Behind the head of a walking toy robot, a level piece ties the frame together and steadies the top of its gear motor. Measure x from the centre line and y rearward from the figure's face; the underside is z = 0.

- Front plate, y = 0 to 3, with a slot 11 wide and 3.3 high, centred at z = 1.5. The head around it is 35.5 wide.
- Back plate, y = 27 to 30, with the same slot.
- Two uprights end at z = 0, with tenons 3 × 10.7 and 2.8 high at x = ±12.9, y = 15. Each has a slit for a 2.2 mm screw from above.
- The motor's nose tab, 2.8 × 5, rises through z = 0 to 3.2 at (0, 15). With the legs held it pushes forward or rearward with about 1 N.
- Cranks and legs stay below z = 0.
- Children assemble it with a screwdriver. 20,000 a year.

Slots 3.3 mm high mean 3 mm plywood, laser-cut. The piece is a tray of mortises with a tenon at each end.

The front and rear tenons are 10.7 mm wide and 2.8 long, so they stop short of the outer faces and the screw heads pull the plates tight. Each has a 1.5 mm slit for a 2.2 × 8 tapping screw. The slits end 3.35 mm from the hole for the motor's nose, which keeps sound wood between them.

That hole is 3.1 × 5.3 mm, 0.15 mm clear all round. With only 1 N on it, the nose needs no screw.

A 34 mm wide front edge bears on the back of the 35.5 mm head, so the head cannot twist about the single tenon. From y = 7 the plate widens to 48.5 mm, with rounded corners. The mortises for the uprights also let their screw heads lap onto the wood.

The model, in build123d:

```python
"""Top plate."""

from build123d import *

PLY = 3
PLAY = 0.3  # a mortise over its tenon
MORTISE = 11
TENON = MORTISE - PLAY
TENON_L = PLY - 0.2  # short of the far face, so that the screw head clamps the plate
LEAD_IN = 0.4
BITE, TIP_ROOM = 0.35, 1  # a screw's thread in each wall of its slit, and the room beyond its tip
FRAME_SCREW = (2.2, 8)
SHAFT_Y = 15
NOSE_TAB_W = 2.8
NOSE_TAB_D = 5
UPRIGHT_IN = 11.4
UPRIGHT_X = UPRIGHT_IN + PLY / 2
BACK_Y = 27
PLATE_W, PLATE_R = 48.5, 3  # full width and corner radius
TOP_FRONT = 7
TOP_NECK_W = 34  # bears on the back of the head
SIDES = (-1, 1)
ABOVE = (Align.CENTER, Align.MIN)
BELOW = (Align.CENTER, Align.MAX)


def tenon(width, length=TENON_L):
    """A tenon that stands on the origin and points along +Y, with lead-in corners."""
    with BuildSketch() as shape:
        Rectangle(width, length, align=ABOVE)
        chamfer(shape.vertices().group_by(Axis.Y)[-1], LEAD_IN)
    return shape.sketch


def slit(size=FRAME_SCREW, head=PLY):
    """The slit that a screw cuts its thread in; the screw points along -Y from its head above the origin."""
    d, length = size
    with BuildSketch() as shape:
        with Locations((0, head)):
            SlotOverall(2 * (length + TIP_ROOM), d - 2 * BITE, rotation=90)
    return shape.sketch


with BuildPart() as plate:
    with BuildSketch():
        with Locations((0, BACK_Y)):
            RectangleRounded(PLATE_W, BACK_Y - TOP_FRONT, PLATE_R, align=BELOW)
            Rectangle(TOP_NECK_W, BACK_Y - PLY, align=BELOW)
        with Locations(Location((0, PLY), 180), Location((0, BACK_Y), 0)):
            add(tenon(TENON))
            add(slit(), mode=Mode.SUBTRACT)
        with Locations(*[(side * UPRIGHT_X, SHAFT_Y) for side in SIDES]):
            Rectangle(PLY + PLAY, MORTISE, mode=Mode.SUBTRACT)
        with Locations((0, SHAFT_Y)):  # takes the TT gearbox's nose tab
            Rectangle(NOSE_TAB_W + PLAY, NOSE_TAB_D + PLAY, mode=Mode.SUBTRACT)
    extrude(amount=PLY)

result = plate.part
```
